This visible cover closes the left side of a robot's body between the wheels and is bonded to the bonnet ahead of it; 50 a year, and as many mirrored. Heights are from the floor, widths from the robot's middle, lengths from the wheelbase's middle. The battery box's wall is at 130 wide, with a hatch up to 226 high that must stay free. The bay's wall, at 124, ends 355 high and carries a 4 mm foam tape from 342 to 352. One M4 screw comes from below at 133 long, 113 wide, where the seat is 310 high, inside that wall. A steering pod with its lid at 341 stands from 171 to 303 long. The deck above lies on foam over a roof 442 high and hooks under two edges, at -28 and 34 long, 73.5 wide. A wing panel overlaps the rear edge, and the bonnet begins at 107 long above the shoulder, at 237 below it. Rain and hands touch it.

A large faceted skin with tabs and a screw post would need a mould with slides, too much for 50 a year of each hand. It is printed in nylon powder, standing on end, then filled and painted. Walls are 3 mm.

The side leans inward from 140 wide at its foot to 122 at the shoulder, 431 high; on the way its inner face presses on the bay's tape. The foot is at 246, clear of the hatch. Toward the front the lower edge climbs to 343 and passes 2 mm over the pod's lid.

Above the shoulder the skin turns in to the roof and ends at 78 wide. Two tabs reach further in, and the deck's hooks catch under them.

The screw seat lies inside the bay's wall but the skin outside it. So a 12 mm post for a threaded insert hangs from a web that crosses 2 mm above the wall's top. Creases are rounded to 2.5 mm. The seam with the bonnet is cut square to the shoulder's slope, so neither piece ends in a feather edge.

CAD program (build123d, mm):

```python
"""Left flank."""

import math
from functools import cache
from build123d import *

HALF_BASE = 237
WALL = 3  # of the shells, caps and bumpers
PLATE_Z = 298
PLATE_T = 10
PLATE_TOP = PLATE_Z + PLATE_T
SHEET_T = 2
LINER_X = (-290, 304)
LINER_Y = 124
LINER_TOP = 355
FOOT_TOP = PLATE_TOP + SHEET_T
FOAM_GAP = 2
LIDAR_X = 246
BRIDGE_TOP = 389
BLACK_SIDE = [(0, 140, 246), (100, 140, 246), (0, 122, 431)]
BLACK_FACETS = [
    BLACK_SIDE,
    [(0, 122, 431), (100, 122, 431), (0, 90, 442)],  # shoulder band
    [(107, 122, 431), (302, 129, 356), (309, 95, 390)],  # its slope to the nose
    [(0, 0, 442), (100, 0, 442), (0, 50, 442)],
    [(112, 0, 442), (178, 0, 433), (178, 50, 433)],
    [(178, 0, 433), (309, 0, 390), (309, 50, 390)],
    [(309, 0, 390), (357, 0, 366), (357, 50, 366)],
    [(357, 0, 366), (384, 0, 337), (384, 50, 337)],
    [(309, 95, 390), (380, 70, 336), (340, 131, 334)],  # corner facet
    [(340, 131, 300), (384, 66, 300), (384, 66, 330)],
    [(384, 0, 300), (384, 50, 300), (384, 0, 330)]]
BLACK_PROFILE = [(-62, 246), (104, 246), (142, 306), (178, 343), (290, 343), (296, PLATE_TOP), (400, PLATE_TOP), (400, 460), (-36, 460),
                 (-116, 352)]
BONNET_SEAM, SEAM_INSET = 107, 3.5
TROUGH_Z, TROUGH_FLOOR, TROUGH_RIM = (391, 445), [(180, 52), (200, 72), (330, 80)], [(122, 62), (160, 92), (330, 104)]
NOSE_LUGS, FLANK_LUG, PLINTH_R = [(364, -58), (364, 58)], (133, 113), 61
NOSE_SEAL = [(304, 127), (335.5, 127), (377, 63.7)]  # outer edges of the foam tapes, on the left side
ROOF_OPENING, ROOF_Z = (95, 78), 442  # the black shell's opening under the deck: its front edge and half width
SIDE_HOOKS = [(x, y, 8) for x in (-28, 34) for y in (-73.5, 73.5)]
TAB_L = 16
TOP = Plane.XY
SIDE = Plane.XZ


def outline(corners, plane=TOP):
    """A face through corners (x, y), or (x, y, radius) where they are rounded."""
    with BuildSketch(plane) as sketch:
        Polygon(*[c[:2] for c in corners], align=None)
        for x, y, radius in (c for c in corners if len(c) > 2 and c[2]):
            fillet(sketch.vertices().sort_by_distance((x, y, 0))[0], radius)
    return sketch.sketch


def rectangle(x0, x1, y0, y1, radius=0):
    return [(x0, y0, radius), (x1, y0, radius), (x1, y1, radius), (x0, y1, radius)]


def both_sides(corners):
    """Corners on the +y side, from rear to front, with their mirror images."""
    return [(c[0], -c[1], *c[2:]) for c in corners] + corners[::-1]


def strip(line, thickness, radius):
    """The corners of a bent strip that lies to the left of a line; radius is the inside one."""
    points = [Vector(*p) for p in line]
    normals = [(b - a).normalized().rotate(Axis.Z, 90) for a, b in zip(points, points[1:])]
    near, far = [], []
    for point, before, after in zip(points, normals[:1] + normals, normals + normals[-1:]):
        other, turn = point + (before + after) * (thickness / (1 + before.dot(after))), before.cross(after).Z
        radii = (0, 0) if abs(turn) < 1e-6 else (radius + thickness, radius) if turn > 0 else (radius, radius + thickness)
        near.append((point.X, point.Y, radii[0]))
        far.append((other.X, other.Y, radii[1]))
    return near + far[::-1]


def prism(corners, start, end, plane=TOP, mode=Mode.ADD):
    return extrude(outline(corners, plane.offset(start)), amount=end - start, dir=plane.z_dir, mode=mode)


def pocket(corners, start, end, plane=TOP):
    prism(corners, start, end, plane, Mode.SUBTRACT)


def tapered(first, start, second, end, plane=TOP, mode=Mode.ADD):
    return loft([outline(first, plane.offset(start)), outline(second, plane.offset(end))], ruled=True, mode=mode)


def bosses(places, d, start, end, plane=TOP, mode=Mode.ADD):
    with Locations(*[plane.location * Pos(x, y, (start + end) / 2) for x, y in places]):
        Cylinder(d / 2, abs(end - start), mode=mode)


def holes(places, d, start, end, plane=TOP):
    bosses(places, d, start, end, plane, Mode.SUBTRACT)


def facet(corners, side=1):
    """The plane through three corners, looking out of the body."""
    a, b, c = (Vector(x, side * y, z) for x, y, z in corners)
    normal = (b - a).cross(c - a)
    return Plane(a, z_dir=normal if normal.dot(a - Vector(0, 0, 330)) > 0 else -normal)


def faceted(facets, inset=0, radius=0):
    """A block cut by the facets and their mirror images, moved inward by inset, with creases of that radius."""
    with BuildPart() as body:
        with Locations((0, 0, 350)):
            Box(900, 400, 300)
        for corners in facets:
            for side in (1, -1):
                split(bisect_by=facet(corners, side).offset(-inset - radius), keep=Keep.BOTTOM)
        if radius:
            offset(amount=radius, kind=Kind.ARC)
    return body.part


def band(half, width):
    """A band across the body that lies to the right of a line on the left side and of its mirror image."""
    return [c[:2] for c in strip(half + [(x, -y) for x, y in half[::-1]], -width, 0)]


def trough(grow):
    """The hollow in the bonnet in which the lidar stands."""
    floor, rim = ([(x - grow, y + grow) for x, y in half] for half in (TROUGH_FLOOR, TROUGH_RIM))
    return tapered(both_sides(floor), TROUGH_Z[0] - grow, both_sides(rim), TROUGH_Z[1], mode=Mode.PRIVATE)


@cache
def black_shell():
    """Nose and flanks as one skin, which is printed in three sections, bonded and painted."""
    skin, ledge, eye = faceted(BLACK_FACETS, radius=2.5), PLATE_TOP + FOAM_GAP, 2 * (PLINTH_R + FOAM_GAP)
    with BuildPart() as room:
        add(faceted(BLACK_FACETS, WALL))
        add(trough(WALL), mode=Mode.SUBTRACT)
        for x, y in NOSE_LUGS:
            pocket(rectangle(x - 7, 390, y - 7, y + 7), ledge, PLATE_TOP + 14)
        holes(NOSE_LUGS, 11, PLATE_TOP, ledge)
        pocket(band([(x + 1, y + 9) if x < 310 else (x + 5, y + 9) for x, y in NOSE_SEAL], 16), ledge, ledge + WALL)
        holes(both_sides([FLANK_LUG]), 12, FOOT_TOP, LINER_TOP + 17)
        for side in (-1, 1):
            pocket(rectangle(FLANK_LUG[0] - 5, FLANK_LUG[0] + 5, side * FLANK_LUG[1], side * 140), LINER_TOP + 2, LINER_TOP + 17)
            pocket(rectangle(LINER_X[1] - 7, LINER_X[1] + 1, side * (LINER_Y + 2.7), side * 140), PLATE_TOP, LINER_TOP - 4)
    with BuildPart() as shell:
        add(skin)
        add(trough(0), mode=Mode.SUBTRACT)
        add(room.part, mode=Mode.SUBTRACT)
        prism(BLACK_PROFILE, -200, 200, SIDE, Mode.INTERSECT)
        pocket(rectangle(-200, ROOF_OPENING[0], -ROOF_OPENING[1], ROOF_OPENING[1]), 400, 460)
        for x, y, width in SIDE_HOOKS:
            prism(rectangle(x, x + TAB_L, y - math.copysign(width / 2 + 1, y), math.copysign(ROOF_OPENING[1], y)), ROOF_Z - WALL, ROOF_Z)
        bosses([(LIDAR_X, 0)], eye + 4, BRIDGE_TOP - 2, BRIDGE_TOP + 4)
        holes([(LIDAR_X, 0)], eye, 380, 400)
        holes(NOSE_LUGS, 5, PLATE_TOP, PLATE_TOP + 9)
        holes(both_sides([FLANK_LUG]), 5, FOOT_TOP, FOOT_TOP + 9)
    return shell.part


def shoulder_seam(side):
    """The plane in which bonnet and flank butt, square to the shoulder's slope; it looks at the bonnet."""
    slope = facet(BLACK_FACETS[2], side)
    seam = slope.intersect(facet(BLACK_SIDE, side).offset(-SEAM_INSET))
    across = slope.z_dir.cross(seam.direction)
    return Plane(seam.position, z_dir=across if across.Z > 0 else -across)


@cache
def bonnet_region():
    """The seams run along the shoulder's crease and end behind the steering caps."""
    with BuildPart() as region:
        prism(rectangle(BONNET_SEAM, HALF_BASE, -200, 200), LINER_TOP + 18, 500)
        for side in (-1, 1):
            split(bisect_by=shoulder_seam(side))
        prism(rectangle(HALF_BASE, 450, -200, 200), 200, 500)
        prism(rectangle(BONNET_SEAM - 20, BONNET_SEAM + 1, -ROOF_OPENING[1], ROOF_OPENING[1]), 400, 500)
    return region.part


@cache
def make_left_flank():
    with BuildPart() as flank:
        add(black_shell())
        add(bonnet_region(), mode=Mode.SUBTRACT)
        split(bisect_by=SIDE, keep=Keep.BOTTOM)
    return flank.part


result = make_left_flank()
```
